- Lets wood chips slide into a mill, and stops pieces that the hammers throw back.
- Datum: middle of the upper edge of a plumb steel lip, 476 mm wide and 45 mm deep.
- The lip has M6 threads at ±70 and ±210 mm, 28 mm below the datum. A bar 30 mm deep, centred on them, clamps this part to the lip's outer face.
- The feed floor is 263 mm straight below the datum and rises outwards at 32.5°.
- Feed pushes the part inwards, up to 70°, into a passage 430 mm wide.
- The hammers' circle has a radius of 402 mm. Its centre lies 532 mm inwards and 484 mm down.
- Chips up to 50 mm, dust, constant flexing.
- 60 a year, plus spares.

Light chips must push it aside, yet it has to cover the opening. Natural rubber, 3 mm thick, bends without a hinge. The curtain is cut flat from sheet.

Seven slits make eight strips, each about 50 mm wide, so a chip lifts only the strips it meets. The slits end 18 mm below the lip, which leaves a whole band for the clamp and its four 6.6 mm holes.

The top is 476 mm wide, like the lip. Lower down it tapers to 428 mm, so that the strips can swing into the 430 mm passage.

Its foot hangs 252 mm below the datum and clears the sloping floor by 8 mm. The strips bend at the lip's lower edge and are 207 mm long from there. Even pointing straight at the rotor, they end about 80 mm short of the hammers.

The model, in CadQuery:

```python
"""Flap."""

import cadquery as cq

SHEET = 3
M6 = 6
CLEAR = {M6: 6.6}
LIP_H = 45
LIP_W = 476
FLAP_W = 428
FLAP_L = 252
FLAP_STRIPS = 8
FLAP_CLAMP, FLAP_SCREWS = (30, 3), [(140 * (k - 1.5), -28) for k in range(4)]


def across(points):
    """An outline from its half at +x."""
    return [*points, *[(-x, y) for x, y in points[::-1]]]


top = FLAP_SCREWS[0][1] + FLAP_CLAMP[0] / 2
flap = (
    cq.Workplane("XY")
    .polyline(across([(FLAP_W / 2, -FLAP_L), (FLAP_W / 2, -0.7 * FLAP_L), (LIP_W / 2, -LIP_H), (LIP_W / 2, top)]))
    .close()
    .extrude(SHEET)
    .faces(">Z")
    .workplane(origin=(0, -FLAP_L, 0))
    .rarray(FLAP_W / FLAP_STRIPS, 1, FLAP_STRIPS - 1, 1)
    .slot2D(1.5 * FLAP_L, SHEET, angle=90)
    .cutBlind(-SHEET)
    .faces(">Z")
    .workplane(origin=(0, 0, 0))
    .pushPoints(FLAP_SCREWS)
    .hole(CLEAR[M6])
)

result = flap
```
